- Jacket of the pull link between a sliding plate and one finger of a powered hand.
- Datum: the finger's 3 mm pin, lying across. A 5 mm post stands upright 13.5 mm away, with 4.2 mm of free height.
- At the pin the link works in a fork slot 6.2 mm wide.
- A wound cord on two steel thimbles, 3.7 and 5.7 mm outside, carries the 395 N pull. Between its eyes the cord is 4.8 mm wide and 1 mm thick.
- The jacket keeps the cord in shape and pushes the finger open. It must fold when the finger is knocked shut: 3 N at the tip, or about 33 N along the link.
- It tilts up to 4 degrees either way at each stroke.
- 400 a year.

The cord can pull but not push, so the jacket supplies the push and the give. I mould TPU over the wound cord, which lies in the mould on its thimbles. It is flexible, tough and bonds the turns together. The straps are the same for every wearer, so one small mould serves.

The skin is 0.6 mm thick. That makes the neck 2.2 mm thick and 6 mm wide, with 0.1 mm on each side in the fork. The pin's eye is 6 mm across. The post's eye is a flat disc, 9.6 mm wide and 3 mm thick, which fits the free height with room to tilt. Radii of 2.1 mm lead from the neck into both eyes, where folding would otherwise start a tear. The folding force must be tested on the first mouldings.

The part in OpenSCAD (millimetres):

```openscad
// Finger strap.

$fn = 96;

eps = 0.01;
POST_D = 5;
LINK_PIN_D = 3;
LINK_LENGTH = 13.5;
BLADE = 6;

// radius of the eye, half thickness, blend
STRAP_EYE = 3;
STRAP_HALF = 1.1;
STRAP_BLEND = 2.1;

// the eye round the post
STRAP_END_D = 9.6;
STRAP_END_THICK = 3;

STRAP_SKIN = 0.6;
THIMBLE = 0.3;

// Extrudes a sketch in (x, y), half of the height to each side.
module up(height) {
    linear_extrude(height, center = true) children();
}

// Extrudes a sketch in (x, z), half of the width to each side.
module across(width) {
    rotate([90, 0, 0]) linear_extrude(width, center = true) children();
}

// A rectangle from x0 to x1, half its width to each side of the x axis.
module pad(x0, x1, half) {
    translate([x0, -half]) square([x1 - x0, 2 * half]);
}

// Sketches joined, with their inside corners rounded to radius r.
module blended(r) {
    offset(r = -r) offset(r = r) children();
}

// The strap without its holes, or what lies that much under its skin.
module strap_body(less = 0) {
    intersection() {
        across(2 * STRAP_END_D)
            blended(STRAP_BLEND) {
                circle(STRAP_EYE - less);
                pad(0, LINK_LENGTH, STRAP_HALF - less);
                pad(LINK_LENGTH - STRAP_END_D / 2 + less, LINK_LENGTH + STRAP_END_D,
                    STRAP_END_THICK / 2 - less);
            }
        up(8)
            blended(STRAP_BLEND) {
                translate([LINK_LENGTH, 0]) circle(d = STRAP_END_D - 2 * less);
                pad(-4, LINK_LENGTH, BLADE / 2 - less);
            }
    }
}

module strap_eyes(wall = 0) {
    across(BLADE + 2 * eps)
        circle(d = LINK_PIN_D + 0.1 + 2 * wall);
    up(STRAP_END_THICK + 2 * eps)
        translate([LINK_LENGTH, 0]) circle(d = POST_D + 0.1 + 2 * wall);
}

difference() {
    strap_body();
    strap_body(STRAP_SKIN);
    strap_eyes(THIMBLE);
}
```
